- Holds a drone's airspeed tube clear of the body and leads its pressure inside.
- Datum: the body's outer surface, measured outwards along its normal.
- The steel tube is 4 mm across and lies along the flight direction, its axis 31 mm out. A 2.2 mm hole in its underside must open into the mast.
- The body skin is 1.5 mm ABS, slightly curved, with a 6.5 mm hole. The mast goes in from inside.
- A soft hose for a 4 mm stub joins it inside the body.
- The pressure path must not leak. Air load is below 0.2 N at 23 m/s.
- Outdoors, dry, −10 to 40 °C.
- One per aircraft, 100 a year.

Every feature except the tube's seat is round about one axis, so the mast is turned from 6061 bar.

The shaft is 6.3 mm, which passes the 6.5 mm hole. An 11 mm collar stops it under the skin and gives the glue a face; it sits 2.2 mm below the outer surface, leaving room for glue and the skin's curve.

A 4.1 mm cross-hole at 31 mm takes the tube and leaves 1.1 mm of metal on each side. The shaft ends at 35 mm, just above the tube, with a 1 mm chamfer.

The 2.2 mm bore matches the hole in the tube. It runs the full 49 mm, so it is drilled from both ends to limit drift. Glue round the tube closes the bore's top. Below the collar, 10 mm of 4 mm stub takes the hose.

CAD program (build123d, mm):

```python
"""Pitot mast. Bonded into the shell from inside; its bore leads from the tube in its head to the stub that takes the hose."""

from build123d import *

PITOT_HEIGHT = 31
PITOT_D = 4
PITOT_STUB = 14
MAST_D = 6.3
MAST_BORE = 2.2
ADD = Mode.ADD
CUT = Mode.SUBTRACT


def rod(d, z0, z1, mode=ADD):
    """A cylinder from z0 to z1 at each current location."""
    with Locations((0, 0, (z0 + z1) / 2)):
        Cylinder(d / 2, abs(z1 - z0), mode=mode)


def spanwise(y, z):
    """A place whose z runs along x."""
    return Location((0, y, z), (0, 90, 0))


def turned(*outline):
    """A solid of revolution about z through (radius, z) corners."""
    with BuildPart() as part:
        with BuildSketch(Plane.XZ):
            Polygon(*outline, align=None)
        revolve(axis=Axis.Z)
    return part.part


MAST_TOP = PITOT_HEIGHT + PITOT_D
MAST = ((MAST_BORE / 2, -PITOT_STUB), (PITOT_D / 2, -PITOT_STUB), (PITOT_D / 2, -4), (5.5, -4), (5.5, -2.2), (MAST_D / 2, -2.2), (MAST_D / 2, MAST_TOP - 1), (MAST_D / 2 - 1, MAST_TOP), (MAST_BORE / 2, MAST_TOP))
PITOT_HEAD = spanwise(0, PITOT_HEIGHT)

with BuildPart() as mast:
    add(turned(*MAST))  # the bore runs through, and the tube's glue fills its top
    with Locations(PITOT_HEAD):
        rod(PITOT_D + 0.1, -MAST_D, MAST_D, CUT)

result = mast.part
```
